Design the front frame of a touch display on a cooking machine. It closes a sheet-steel box of 280 × 230 mm with corners of 30 mm radius and 1 mm walls.

Measured from the box's centre, the computer inside fills ±124 by ±94 mm, up to the frame's back. Its glass is 236 × 177 mm and 1.1 mm thick, and lies on a 0.8 mm gasket on the computer's face; the gasket also fills the gap round the glass. The frame may be held by M4 posts 7 mm across flats, which stand on the box's back wherever you want them. Cooks wipe the front with wet cloths, so nothing should catch dirt. We build 400 displays a year.

Gasket and glass together are 1.9 mm high, so a 2 mm frame leaves the glass 0.1 mm below its face and a cloth passes over. It is flat 304, laser-cut, with faces and edges brushed.

The window is 242 × 182 mm with 10 mm corners. That leaves 3 mm beside the glass and 2.5 above and below for the gasket, and still covers 3 mm of the computer all round.

The posts must miss both computer and box. I use two beside each corner, at (±101, ±102) and (±130, ±69). There they clear the computer, and at least 6.7 mm of steel stays between each 4.5 mm hole and the window.

Eight M4 button heads stand 2.2 mm above the face; left bare, they catch dirt in their 2.5 mm sockets and round their rims. So once the frame is screwed down and its face wiped with alcohol, I have each socket filled level with food-grade silicone sealant, and a smooth 2 mm fillet of it run round each head. With its fillet a 7.6 mm head is 11.6 mm across, and stays at least 3.2 mm from the window. The sealant cures for a day before the first wet cloth. Whoever opens the display must pick it out of the sockets and seal the heads afresh, as also wherever it wears or comes loose.

The model, in CadQuery:

```python
"""Screen bezel."""

import cadquery as cq

CLEAR = {3: 3.4, 4: 4.5, 5: 5.5, 6: 6.6, 8: 9}  # clearance holes by thread
SCREEN_W = 280
SCREEN_H = 230
SCREEN_R = 30
WINDOW_W, WINDOW_H, WINDOW_R, BEZEL_T = 242, 182, 10, 2
BEZEL_SCREWS = [(a * x, b * y) for x, y in ((101, 102), (130, 69)) for a in (-1, 1) for b in (-1, 1)]  # heads are sealed with silicone once fitted

window = (
    cq.Workplane("XY")
    .workplane(offset=-BEZEL_T)
    .rect(WINDOW_W, WINDOW_H)
    .extrude(BEZEL_T)
    .edges("|Z")
    .fillet(WINDOW_R)
)

bezel = (
    cq.Workplane("XY")
    .workplane(offset=-BEZEL_T)
    .rect(SCREEN_W, SCREEN_H)
    .extrude(BEZEL_T)
    .edges("|Z")
    .fillet(SCREEN_R)
    .cut(window)
)

screw_holes = (
    cq.Workplane("XY")
    .workplane(offset=-BEZEL_T)
    .pushPoints(BEZEL_SCREWS)
    .circle(CLEAR[4] / 2)
    .extrude(BEZEL_T)
)

result = bezel.cut(screw_holes)
```
